Background: a gramophone's governor is braked by a leather pad under a spinning disc. This lever carries the pad and lets a screw on the deck set its height.

All sizes are from the lever's pivot, a 3 mm cross pin; "in" is toward the disc.

- The pin crosses a slot 3.5 mm wide in an 8 mm iron plate, which lies 4 mm above and below the pin. The slot begins 11 mm in and runs out through the plate's edge.
- The screw presses down 56 mm out, 10.5 mm up.
- The pad, 7 × 3 × 2 mm, is centred 25.5 mm in; its top meets the disc 19.9 mm down. The disc's edge is 21.5 mm in.
- A coil spring, 5.5 mm inside, pushes down 16 mm in and must be kept in place.
- Above the plate there is a channel 6.35 mm wide, up to 13.5 mm above the pin and 67 mm out. From 44.5 mm out, the top of the case's corner post lies under it, 4 mm above the pin.
- The disc presses with about 1 N; the lever tilts up to 2.9 degrees with its long arm rising and 1.5 degrees with it falling.
- 300 a year, indoors.

Everything the lever touches lies in one upright plane, so it can be a single flat plate. I laser-cut it from 3.04 mm mild steel and zinc plate it. In the 3.5 mm slot that leaves 0.46 mm of play, so the slot guides the lever against the disc's sideways drag.

The shape is a crank. The long arm runs out through the channel and ends 60 mm from the pin, 4 mm past the screw. The body drops through the slot, and a short foot carries the pad. The arms are 56 and 25.5 mm, so the pad moves 1 mm for each 2.2 mm of screw travel, which makes the setting finer.

A peg 4 mm wide and 5 mm high stands up from the foot inside the spring and keeps it there. It is 3.5 mm clear of the disc's edge. The spring pushes the foot down, and so the long arm up against the screw.

The pivot hole is 3.2 mm, free on the pin.

The part in CadQuery (millimetres):

```python
"""Speed lever. The screw presses its long arm down, which lifts the pad under the disc.

x runs outward from the turntable's spindle and y up from the table, so the pivot is at (80, 145).
"""

import cadquery as cq

PIN_D = 3
DISC_Z = 126
DISC_TRAVEL = 0.9  # at 78 rpm the governor's weights draw the disc down this far
LEVER_T = 3.04
LEVER_PIVOT = (80, 145)
LEVER_TIP_Z = 155.5
PAD, PAD_R = (7, 3, 2), 54.5
LEVER_Z = DISC_Z - DISC_TRAVEL - PAD[2]
LEVER_SPRING_R = 64
SPEED_R = 136


def plate(thickness, *corners):
    """A plate through corners (x, y) or (x, y, radius)."""
    body = cq.Workplane("XY").polyline([c[:2] for c in corners]).close().extrude(thickness)
    for x, y, radius in (c for c in corners if len(c) == 3):
        body = body.edges(cq.selectors.NearestToPointSelector((x, y, thickness / 2))).fillet(radius)
    return body


(r, z), tip, peg, toe = LEVER_PIVOT, SPEED_R + 4, LEVER_SPRING_R, PAD_R - PAD[0] / 2
result = (
    plate(
        LEVER_T,
        (toe, LEVER_Z), (toe, LEVER_Z - 6, 2), (r - 1, LEVER_Z - 6, 6), (r + 6, z, 8),
        (tip - 18, LEVER_TIP_Z - 4, 20), (tip, LEVER_TIP_Z - 4, 1), (tip, LEVER_TIP_Z, 1),
        (r - 4, LEVER_TIP_Z, 6), (r - 9, LEVER_Z, 2),
        (peg + 2, LEVER_Z), (peg + 2, LEVER_Z + 5, 1), (peg - 2, LEVER_Z + 5, 1), (peg - 2, LEVER_Z),
    )
    .faces(">Z")
    .workplane(origin=(r, z, LEVER_T))
    .hole(PIN_D + 0.2)
)
```
